In a tiny steering servo, one part makes the last reduction but one and drives the output. It runs loose on a fixed 0.8 mm axle, 4.2 mm from the output axis, where both its partners turn, and both are acetal with module 0.3 and 25 degree teeth. With z = 0 on top of another wheel that passes close beneath, the driving pinion (8 teeth, shift +0.5) reaches from 0 to 1.65, and the driven wheel (20 teeth, shift -0.23) from 1.7 to 4.7; on the axle, the next gear below ends at 0.15, and a cover's face lies at 4.75. At stall it passes on 19.6 mN m, at no load it turns at 280 rpm, always in grease, and the line needs 200,000 a year.

Both meshes share one centre distance, 4.2 mm, so each has 28 teeth in all: a 20-tooth wheel below and an 8-tooth pinion above. The wheel is 1.4 mm thick, and the pinion runs on up to z 4.7, so the output's whole face is in mesh.

The teeth are heavily loaded for their size. I estimate 68 MPa at the wheel's roots at stall. Damp plain nylon yields near 45, so the gear is PA6-GF30, which bears about 100 and still runs on acetal. Injection moulding makes both sets of teeth and the bore in one shot.

The 0.82 mm bore leaves a rim of 0.53 mm under the pinion's teeth. Four gates sit in wells 0.12 mm deep in the wheel's lower face, 0.2 mm above the wheel that passes beneath, so their torn ends don't touch it. They are turned so that the melt fronts meet in the middle of a tooth and not at a root.

CAD program (CadQuery, mm):

```python
"""Gear 4. Here z = 0 is the wheel's underside, which is z = 0.2 in the brief."""

import math
import cadquery as cq

UPPER_SEAM = 12.8
LEAD_IN = 0.15  # led_in_hole's default; the bore here takes BORE_LEAD_IN
WHEEL_4 = (20, 0.3, -0.58, 25, 6.34, 5.08)
PINION_4 = (8, 0.3, 0.15, 25, 3.09, 1.88)
FACE_2 = 0.6
FACE_3 = 1.1
FACE_4 = 1.4
OUTPUT_FACE = 3
WHEEL_GAP = 0.1
BORE_PLAY = 0.02
BORE_LEAD_IN = 0.05
GATES, GATE_WELL_D, GATE_WELL_DEPTH, GATE_GAP = 4, 0.7, 0.12, 0.2  # the wells, and the gap under them, keep torn gates off the teeth that pass below
LEVEL_1 = UPPER_SEAM + WHEEL_GAP  # undersides of the wheels, as heights in the servo; this gear's is LEVEL_3
LEVEL_2 = LEVEL_1 + FACE_2 + GATE_GAP
LEVEL_3 = LEVEL_2 + FACE_3 + GATE_GAP
LEVEL_4 = LEVEL_3 + FACE_4 + WHEEL_GAP
GEARS_TOP = LEVEL_4 + OUTPUT_FACE
AXLE_D = 0.8


def gate_radius(wheel):
    """Half way out to the pitch circle."""
    return wheel[0] * wheel[1] / 4


def gear_outline(teeth, module, shift, pressure_angle, tip_d, root_d):
    """Involute teeth with fully rounded roots; the first tooth points along +x."""
    alpha = math.radians(pressure_angle)
    pitch_r = teeth * module / 2
    base_r = pitch_r * math.cos(alpha)
    tip_r, root_r = tip_d / 2, root_d / 2
    foot_r = max(base_r, root_r + 0.45 * module)
    thickness = module * (math.pi / 2 + 2 * shift * math.tan(alpha))

    def half_angle(r):
        roll = math.acos(min(base_r / r, 1))
        return math.degrees(thickness / (2 * pitch_r) + math.tan(alpha) - alpha - math.tan(roll) + roll)

    def point(r, angle):
        return (r * math.cos(math.radians(angle)), r * math.sin(math.radians(angle)))

    radii = [foot_r + (tip_r - foot_r) * (k / 4) ** 1.5 for k in range(5)]
    step = 360 / teeth
    outline = cq.Workplane("XY")
    for k in range(teeth):
        middle = k * step
        rising = [point(r, middle - half_angle(r)) for r in radii]
        falling = [point(r, middle + half_angle(r)) for r in reversed(radii)]
        outline = (
            outline.spline(rising)
            .threePointArc(point(tip_r, middle), falling[0])
            .spline(falling)
            .threePointArc(point(root_r, middle + step / 2), point(foot_r, middle + step - half_angle(foot_r)))
        )
    return outline.close()


def led_in_hole(diameter, depth, lead_in=LEAD_IN):
    """The room of a hole that runs up from z = 0, with a chamfer at its mouth."""
    r = diameter / 2
    return (
        cq.Workplane("XZ")
        .polyline([(0, 0), (r + lead_in, 0), (r, lead_in), (r, depth), (0, depth)])
        .close()
        .revolve(360, (0, 0), (0, 1))
    )


def gate_places(wheel):
    """A ring of gates, set so that the fronts meet in the middle of a tooth and not in a root."""
    return cq.Workplane("XY").polarArray(gate_radius(wheel), 0.5 * 360 / GATES, 360, GATES)


wheel = WHEEL_4
face = FACE_4
pinion = PINION_4
height = GEARS_TOP - LEVEL_3
shaft = AXLE_D

bore = shaft + BORE_PLAY
result = (
    gear_outline(*wheel)
    .extrude(face)
    .union(gear_outline(*pinion).extrude(height))
    .cut(led_in_hole(bore, height, BORE_LEAD_IN))
    .cut(gate_places(wheel).circle(GATE_WELL_D / 2).extrude(GATE_WELL_DEPTH))
)
```
